We need the top plate of a robot's welded steel pedestal, 300 a year. Take the centre of the top face as datum. Below the plate stand four legs of 75 x 75 x 4 square tube, centred at ±182.5 mm both ways, with tube rails between them.

The robot's cast base sits on top. Four M16 bolts on a 320 mm square hold it and reach 23 mm below the face. Two locating pins with 10 mm shanks, 12 long, go in at (-128, 128) and (128, -128). The base must sit flat after the pedestal has been welded. It bears only on its four corner feet, which begin 140 mm from the centre along the diagonals; inside them its underside stays 4 mm above the face. It can load the plate with an overturning moment of 3.5 kN m.

Two grease fittings under the base, 55 mm either side of centre, must be reachable from below. The finished pedestal has to be held down on the mill by rods through its open middle.

Welding pulls a plate out of flat, so I laser-cut this from 20 mm S235 and face it to 18 after welding. The pin holes are reamed in the same set-up, which keeps them true to the face. They are blind, 13 deep.

The outline is 440 square with 6 mm corners, flush with the legs. The M16 threads go right through, and the bolt ends stand 5 mm out inside the hollow legs, 3 mm clear of the tube walls. If the base tips over one corner, a single bolt sees 3,500 / 0.453 = 7.7 kN, which is light for M16 in 18 mm of thread.

A 180 mm hole in the middle opens the way to the grease fittings. Four 14 mm holes on a 170 mm square take the rods that hold the weldment on the mill. The rods' nuts stand on the face that I mill, so their 24 mm washers leave lands 2 mm high. On a 200 mm square the washers would reach 153 mm from the centre, 13 mm into the feet's area, and the base wouldn't sit flat. On 170 mm they end at 132 mm, 8 mm short of the feet, and the lands stay 2 mm clear of the base.

The part in FreeCAD (millimetres):

```python
"""Pedestal top. z = 0 is its underside; the top face, the brief's datum, lies on z = 18."""

import FreeCAD as App
import Part
from FreeCAD import Vector

PEDESTAL_W = 440
PEDESTAL_T = 18
LOCATOR_SHANK = 10
LOCATOR_H = 12
BASE_BOLT = 160
BASE_DOWEL = 128


def grid_of(across, along):
    return [(i * across / 2, j * along / 2) for i in (-1, 1) for j in (-1, 1)]


BASE_BOLTS = [(i * BASE_BOLT, j * BASE_BOLT) for i in (-1, 1) for j in (-1, 1)]
BASE_DOWELS = [(-BASE_DOWEL, BASE_DOWEL), (BASE_DOWEL, -BASE_DOWEL)]


def drilled(x, y, d):
    """A through hole from the face inward."""
    return Part.makeCylinder(d / 2, PEDESTAL_T + 2, Vector(x, y, -1))


def blind(x, y, d, depth):
    """A drilled or reamed hole that ends in the drill's point."""
    bottom = PEDESTAL_T - depth
    bore = Part.makeCylinder(d / 2, depth + 1, Vector(x, y, bottom))
    point = Part.makeCone(0, d / 2, 0.3 * d, Vector(x, y, bottom - 0.3 * d))
    return bore.fuse(point)


TUBE_R = 6
TIE_ROD_HOLE, TIE_ROD_HOLES = 14, grid_of(170, 170)  # on the mill, rods through the open middle hold the weldment down; their washers stay clear of the base's feet

top = Part.makeBox(PEDESTAL_W, PEDESTAL_W, PEDESTAL_T, Vector(-PEDESTAL_W / 2, -PEDESTAL_W / 2, 0))
corners = [e for e in top.Edges if e.BoundBox.ZLength > PEDESTAL_T / 2]
top = top.makeFillet(TUBE_R, corners)

holes = [drilled(0, 0, 2 * 90)]
holes += [drilled(x, y, 16) for x, y in BASE_BOLTS]
holes += [drilled(x, y, TIE_ROD_HOLE) for x, y in TIE_ROD_HOLES]
holes += [blind(x, y, LOCATOR_SHANK, LOCATOR_H + 1) for x, y in BASE_DOWELS]

result = top.cut(holes).removeSplitter()
Part.show(result)
```
